A robot servo's second gear stage turns above its motor, round a fixed plastic bridge that fills the middle. This is the stage's large wheel. Heights are from the gearbox floor, in mm.

- Bridge on the wheel's axis: 6.5 across up to 3.0, then 4.2 across up to 5.3.
- The wheel is carried by a steel pinion's stub, 3.025 across, from 5.4 to 7.2, and must turn it with 0.148 N m.
- Driving pinion: 12 teeth, module 0.3, 20 degrees, shift +0.35, hardened, on 9 mm centres, teeth from 1.4 to 3.65. Tooth force 22 N at stall.
- On that same axis, a wheel of radius 7.7 lies below 1.4, another gear of radius 3.1 turns from 4.0 to 7.8, and a wheel of radius 7.4 lies above 7.8.
- Greased, up to 940 rpm, 20,000 a year.

The teeth must run low, at the driving pinion, while the only hold is high up, above the bridge. So the wheel is a hat: a toothed rim at the bottom, a tube round the bridge, and a 1.6 mm top with the 3 mm bore, pressed on the stub.

The tube is 9 mm outside and 7.2 inside, which clears the bridge by at least 0.35 mm and the neighbouring gear by 1.4. The rim, 48 teeth and 1.4 mm wide, keeps 0.6 mm from the wheel below and the gear above.

On a 12-tooth pinion, 22 N makes about 890 MPa of contact pressure even in brass, which would dent. In the stiffer 42CrMo4 it is about 1,100 MPa, which that steel stands at stall as sold, at 30 HRC. The hat is turned from bar, with bore and rim in one chucking so that they run true, then hollowed and hobbed. The tube is narrower than the tooth roots, so the hob runs out freely.

The model, in build123d:

```python
"""Wheel 2, with its rim down: z = 0 is the rim's lower face, 2.0 above the gearbox floor."""

import math
from collections import namedtuple
from build123d import *

LEAD_IN = 0.3
DECK = 14.5  # the gearbox floor, in the servo's own heights, as are the levels that end in _Z
Gear = namedtuple("Gear", "module teeth shift angle", defaults=(20,))
SHIFT, BACKLASH = 0.35, 0.02  # each hobbed gear's teeth are thinned by the backlash
WHEEL_2 = Gear(0.3, 48, -SHIFT)
END_PLAY = 0.1
GEAR_GAP = 0.6  # between gears that pass over each other: end play takes 0.25 of it at most, and the rest is for tilt and tolerances
TOOTH_BREAK = 0.1
BUSH_PROUD = 0.1
WHEEL_1_W = 1
WHEEL_2_W = 1.4
OUTPUT_WHEEL_W = 3.2
STUB_2_D = 3
STUB_PROUD = 0.2  # a pinion's end stands out of its wheel as the thrust face
HAT_D, HAT_BORE, HAT_TOP = 9, 7.2, 1.6  # wheel 2 is a hat over the bridge
GEAR_1_Z = DECK + BUSH_PROUD + END_PLAY
WHEEL_1_Z = GEAR_1_Z + STUB_PROUD
WHEEL_2_Z = WHEEL_1_Z + WHEEL_1_W + GEAR_GAP
GEAR_3_Z = WHEEL_2_Z + WHEEL_2_W + GEAR_GAP
WHEEL_3_Z = GEAR_3_Z + OUTPUT_WHEEL_W + GEAR_GAP
HAT_H = WHEEL_3_Z - GEAR_GAP - WHEEL_2_Z
UP = (Align.CENTER, Align.CENTER, Align.MIN)


def tip_d(gear):
    return gear.module * (gear.teeth + 2 + 2 * gear.shift)


def root_d(gear):
    return gear.module * (gear.teeth - 2.5 + 2 * gear.shift)


def tooth_outline(gear, backlash=BACKLASH, root_r=0):
    """Involute spur teeth, one of them on +X. Where the roots are rounded, the involute starts just above their radius."""
    angle = math.radians(gear.angle)
    base = gear.module * gear.teeth / 2 * math.cos(angle)
    root, tip = root_d(gear) / 2, tip_d(gear) / 2
    thick = (math.pi / 2 + 2 * gear.shift * math.tan(angle) - backlash / gear.module) / gear.teeth + math.tan(angle) - angle

    def flank(r, side):
        roll = math.acos(min(base / r, 1))
        half = thick - math.tan(roll) + roll
        return r * math.cos(half), side * r * math.sin(half)

    start = max(base, root + 1.2 * root_r)
    radii = [start + (tip - start) * k / 4 for k in range(5)]
    with BuildSketch() as tooth:
        with BuildLine():
            for side in (1, -1):
                Line(flank(0.95 * root, side), flank(start, side))
                Spline(*[flank(r, side) for r in radii])
            ThreePointArc(flank(tip, 1), (tip, 0), flank(tip, -1))
            Line(flank(0.95 * root, 1), flank(0.95 * root, -1))
        make_face()
    with BuildSketch() as wheel:
        Circle(root)
        with PolarLocations(0, gear.teeth):
            add(tooth.sketch)
        if root_r:
            fillet([v for v in wheel.vertices() if math.isclose(math.hypot(v.X, v.Y), root, abs_tol=0.001)], root_r)
    return wheel.sketch


with BuildPart() as hat:
    extrude(tooth_outline(WHEEL_2), WHEEL_2_W)
    Cylinder(HAT_D / 2, HAT_H, align=UP)
    chamfer(hat.edges().sort_by(Axis.Z)[-1], LEAD_IN)
    Cylinder(HAT_BORE / 2, HAT_H - HAT_TOP, align=UP, mode=Mode.SUBTRACT)
    with Locations((0, 0, HAT_H)):
        CounterSinkHole(STUB_2_D / 2, STUB_2_D / 2 + TOOTH_BREAK, HAT_H, 90)

result = hat.part
```
